- Needed: 120 a year, one for each survey boat.
- Job: clamp a 70 g satellite antenna flat on the boat's fore hatch, so that the ring seal beneath it stays squeezed.
- Antenna: round, 61 mm diameter, with a foot 66 mm across and 1.5 mm high. Its side is straight up to 13 mm above the hatch; nothing may stand higher than that beside it.
- Hatch: flat, with eight holes for M2.5 countersunk screws on a 74 mm circle, the first on the x axis.
- Fingers and ropes pass over it, so no screw head may stand proud.
- Rain, spray and strong sun.

Everything here is round, so I turn the ring from aluminium tube, which wastes less than bar, and anodise it against spray.

A step inside does the clamping. The lower bore is 66.2 mm and 1.4 mm deep, to take the foot; above it the bore closes to 61.2 mm, so a ledge about 2.4 mm wide lies over the foot all round. In a recess just as deep as the foot is high, the ledge would only touch, and a cut 0.1 mm too deep would leave the antenna riding on its seal, not clamped flat. At 1.4 mm the ledge meets the foot 0.1 mm before the flange meets the hatch, and even that deep cut still brings the foot down flat. The flange may stay up to 0.1 mm clear of the hatch, which does no harm: the screws then pull on the foot. A collar carries on up to 11 mm and steadies the antenna's side; with the flange 0.1 mm up, it ends 1.9 mm below the limit. Its wall is (64.5 − 61.2) / 2 = 1.65 mm. Its top outer edge would be a sharp corner just where fingers and ropes pass, so it has a 0.5 mm chamfer, like the rim's.

The flange is 3 mm thick and 84 mm across. The 5.6 mm countersinks then lie between the collar and the rim with 1.7 mm of metal between them and the rim's 0.5 mm chamfer, and the heads sit flush. The holes are drilled and countersunk in a jig.

The model, in FreeCAD:

```python
"""Dome ring."""

import math
import FreeCAD as App
import Part
from FreeCAD import Vector

CLEAR = {2.5: 2.9, 3: 3.4, 4: 4.5, 5: 5.5}  # clearance holes
COUNTERSINK = {2.5: 5.6, 3: 6.7, 4: 9}  # for ISO 10642 heads
DOME_D = 61
RING_D = 84
RING_PCD = 74
RING_HOLES = 8


def turned(profile):
    """A body of revolution about z from (radius, z) corners."""
    points = [Vector(r, 0, z) for r, z in profile]
    face = Part.Face(Part.makePolygon(points + points[:1]))
    return face.revolve(Vector(0, 0, 0), Vector(0, 0, 1), 360)


def ring_screws():
    return [(RING_PCD / 2 * math.cos(k * math.tau / RING_HOLES), RING_PCD / 2 * math.sin(k * math.tau / RING_HOLES))
            for k in range(RING_HOLES)]


RING_T, RING_H, COLLAR_OD, DOME_FOOT = 3, 11, 64.5, (66, 1.5)
NIP = 0.1  # the ledge meets the foot this much before the flange meets the hatch
RING_PROFILE = [(DOME_FOOT[0] / 2 + 0.1, 0), (RING_D / 2, 0), (RING_D / 2, RING_T - 0.5), (RING_D / 2 - 0.5, RING_T),
                (COLLAR_OD / 2 + 1, RING_T),
                (COLLAR_OD / 2, RING_T + 1), (COLLAR_OD / 2, RING_H - 0.5), (COLLAR_OD / 2 - 0.5, RING_H), (DOME_D / 2 + 0.1, RING_H),
                (DOME_D / 2 + 0.1, DOME_FOOT[1] - NIP), (DOME_FOOT[0] / 2 + 0.1, DOME_FOOT[1] - NIP)]

ring = turned(RING_PROFILE)
hole_r, sink_r = CLEAR[2.5] / 2, COUNTERSINK[2.5] / 2
sink_depth = sink_r - hole_r  # 90 degree countersink
for x, y in ring_screws():
    hole = Part.makeCylinder(hole_r, RING_T, Vector(x, y, 0))
    sink = Part.makeCone(hole_r, sink_r, sink_depth, Vector(x, y, RING_T - sink_depth))
    ring = ring.cut(hole.fuse(sink))

result = ring
Part.show(result)
```
